Please design the left front panel of a benchtop robot's base; it closes the front and holds two signal lamps. Measure x from the machine's middle, y back from the front edge, z up from the bench.

The side plate's inner face is at x = -288, and the next panel starts at x = -85.7. Follow the side plate's edge: upright at y = 0, a 12 mm nose radius, then a 5° slope rising to z = 90 at y = 62.

Behind is a ledge with its face at y = 62, from z = 68 to 88. M3 screws come forward through it at x = -260 and -110, z = 78. The base pan's underside is at z = 12.5, with M3 nuts at the same x and y = 15.

The lamps have 8 mm threaded barrels, 20 mm long. They sit on the slope at x = -231 and -147, 25 mm from its rear edge. Indoor use, hand loads only, 200 a year.

The panel carries almost nothing, but it has to follow the side plate's edge and meet two fixing faces. One folded sheet does both. I use 1.5 mm DC01 steel, laser-cut, bent and powder-coated.

It is 201.4 mm long, which leaves 0.3 mm at the side plate and 0.6 mm at the next panel. The nose is bent to 10.5 mm inside, so its outside radius is the 12 mm of the side plate.

At the top rear a flange turns down against the ledge. Its two 4.2 mm holes take M3 clinch nuts, because the screws arrive from behind and nobody can hold a loose nut there. At the bottom a flange turns back under the pan, with 4 mm holes that give the M3 screws some room to settle.

The lamp holes are 8.2 mm, and each lamp is held by a nut behind the sheet.

The part in FreeCAD (millimetres):

```python
"""Lamp panel."""

import math
import FreeCAD as App
import Part
from FreeCAD import Vector

RIGHT = Vector(1, 0, 0)
BACK = Vector(0, 1, 0)
DOWN = Vector(0, 0, -1)

CLINCH_HOLE = {3: 4.2, 4: 5.4, 6: 8.7}
WIDTH = 600
SIDE_T = 12
INNER = WIDTH / 2 - SIDE_T
BASE_Z = 11
DECK_Z = 90
SHEET = 1.5
NOSE_Y, NOSE_R, NOSE_SLOPE, SEAM_X = 62, 12, 5, -86
NOSE_Z = DECK_Z - NOSE_Y * math.tan(math.radians(NOSE_SLOPE))
PANEL_SCREW_X, PANEL_SCREW_Y, PANEL_SCREW_Z = (-260, -110, -60, 100, 195), 15, 78
NOSE = App.Placement(Vector(0, NOSE_Y, DECK_Z), App.Rotation(RIGHT, NOSE_SLOPE))
LAMPS = [NOSE.multVec(Vector(x, -25, 0)) for x in (-231, -147)]


def drilled(shape, places, way, d, depth):
    """Holes into a face; way points out of the face."""
    return shape.cut([Part.makeCylinder(d / 2, depth + 2, at + way, way * -1) for at in places])


def outline(corners):
    """A face from (point, radius) corners."""
    bends = []
    for i, (p, r) in enumerate(corners):
        if not r:
            bends.append((p, None, p))
            continue
        a = (corners[i - 1][0] - p).normalize()
        b = (corners[(i + 1) % len(corners)][0] - p).normalize()
        half = a.getAngle(b) / 2
        leg = r / math.tan(half)
        middle = p + (a + b).normalize() * (r / math.sin(half) - r)
        bends.append((p + a * leg, middle, p + b * leg))
    edges = []
    for i, (start, middle, end) in enumerate(bends):
        edges.append(Part.LineSegment(bends[i - 1][2], start).toShape())
        if middle is not None:
            edges.append(Part.Arc(start, middle, end).toShape())
    return Part.Face(Part.Wire(edges))


def folded(span, line, t):
    """Bent sheet with a (y, z) line: the metal lies left of the line, and every bend turns left.
    The inside radius is t, or a corner's third number."""
    points = [Vector(span[0], p[0], p[1]) for p in line]
    ways = [(b - a).normalize() for a, b in zip(points, points[1:])]
    near, far = [], []
    for i, (corner, p) in enumerate(zip(line, points)):
        a, b = ways[max(i - 1, 0)], ways[min(i, len(ways) - 1)]
        q = p + RIGHT.cross(a + b) * (t / (1 + a.dot(b)))
        r = corner[2] if len(corner) > 2 else t
        bent = 0 < i < len(line) - 1
        near.append((p, r + t if bent else 0))
        far.append((q, r if bent else 0))
    return outline(near + far[::-1]).extrude(RIGHT * (span[1] - span[0]))


def nose_panel(span):
    panel = folded(span, [(NOSE_Y, PANEL_SCREW_Z - 7), (NOSE_Y, DECK_Z), (0, NOSE_Z, NOSE_R - SHEET), (0, BASE_Z), (24, BASE_Z)], SHEET)
    xs = [x for x in PANEL_SCREW_X if span[0] < x < span[1]]
    panel = drilled(panel, [Vector(x, NOSE_Y, PANEL_SCREW_Z) for x in xs], BACK, CLINCH_HOLE[3], SHEET)
    return drilled(panel, [Vector(x, PANEL_SCREW_Y, BASE_Z) for x in xs], DOWN, 4, SHEET)


p = nose_panel((0.3 - INNER, SEAM_X - 0.3))
p = drilled(p, LAMPS, NOSE.Rotation.multVec(Vector(0, 0, 1)), 8.2, SHEET)

result = p
Part.show(result)
```
